At the tip of a rock-bolting boom, a pair of these plates holds the hinge about which the tool tilts, and the cylinder that tilts it.

- Datum: the hinge pin's axis; x forward, y up.
- The boom tube, 200 mm wide and 250 high, ends at x = −270. The plates go on its two sides.
- Hinge pin: 60 mm, with an M10 screw 47 mm ahead of it and a 14 mm dowel 47 mm behind.
- Cylinder trunnion at (−550, 300): 60 mm pin, four M12 on a 100 mm circle at 45°.
- Extension cylinder's cross pin at (−560, 0): 50 mm, M10 screw 42 mm ahead.
- With the tool in line with the boom, the tilt cylinder's rod eye stands 280 mm from the hinge at 87°; its pin is fitted from the side.
- Load: 371 kN from the tilt cylinder, shared by two plates.
- 12 a year.

One plate ties three pins together, so no weld lies between the hinge and its cylinder. It is 25 mm S355, flame cut; the pin bores are reamed after the pair is welded to the tube, which keeps each pin straight.

The plate runs back to x = −660, for 390 mm of overlap on the tube. Round the trunnion it has a radius of 70 mm. Its weakest section passes through two M12 holes: 2 × 28 × 25 = 1,400 mm², which carries half of 371 kN at 133 MPa.

The nose round the hinge has a radius of 110 mm. Between nose and trunnion the edge is hollowed to a radius of 150, which leaves the rod eye open from the side for its pin. Dowel and screw sit on opposite sides of the hinge bore, so the pin can't turn and an angle sensor can read from it.

CAD program (CadQuery, mm):

```python
"""Head plate."""

import math
import cadquery as cq


def polar(radius, angle, x=0, y=0):
    return x + radius * math.cos(math.radians(angle)), y + radius * math.sin(math.radians(angle))


def ring(circle, count, start=0, x=0, y=0):
    return [polar(circle / 2, start + 360 * k / count, x, y) for k in range(count)]


WRIST_PIN, EYE_PIN = 60, 50
PIN_SCREW = 10
PIN_SCREW_OUT = 17
TRUNNION_EYE = 70
PIN_DOWEL = 14
WING_T = 25
TRUNNION = (-550, 300)
TRUNNION_BOLTS = ring(100, 4, 45, *TRUNNION)
HEAD_PIN_X, HEAD_REAR = -560, -660


def contour(*eyes):
    """A lug's sketch, drawn anticlockwise round circles (x, y, radius); radius 0 is a corner, a negative one a hollow."""
    sides = []
    for (ax, ay, ar), (bx, by, br) in zip(eyes, eyes[1:] + eyes[:1]):
        heading = math.degrees(math.atan2(by - ay, bx - ax) - math.asin((br - ar) / math.hypot(bx - ax, by - ay)))
        sides.append((polar(ar, heading - 90, ax, ay), polar(br, heading - 90, bx, by), br))
    sketch = cq.Workplane("XY").moveTo(*sides[0][0])
    for (_, end, radius), following in zip(sides, sides[1:] + sides[:1]):
        sketch = sketch.lineTo(*end)
        if radius:
            sketch = sketch.tangentArcPoint(following[0], relative=False)
    return sketch.close()


plate = contour(
    (HEAD_REAR, -95, 0), (0, 0, 110), (-130, 310, -150), (*TRUNNION, TRUNNION_EYE), (HEAD_REAR, 95, 0)
).extrude(WING_T / 2, both=True)

result = (
    plate.faces(">Z").workplane(origin=(0, 0, 0))
    # The seat of a pin that carries a sensor's magnet: a dowel clocks its flange.
    .pushPoints([(0, 0)]).hole(WRIST_PIN)
    .pushPoints([(WRIST_PIN / 2 + PIN_SCREW_OUT, 0)]).hole(PIN_SCREW)
    .pushPoints([(-WRIST_PIN / 2 - PIN_SCREW_OUT, 0)]).hole(PIN_DOWEL)
    # Trunnion seat
    .pushPoints([TRUNNION]).hole(WRIST_PIN)
    .pushPoints(TRUNNION_BOLTS).hole(12)
    # Eye pin seat
    .pushPoints([(HEAD_PIN_X, 0)]).hole(EYE_PIN)
    .pushPoints([(HEAD_PIN_X + EYE_PIN / 2 + PIN_SCREW_OUT, 0)]).hole(PIN_SCREW)
)
```
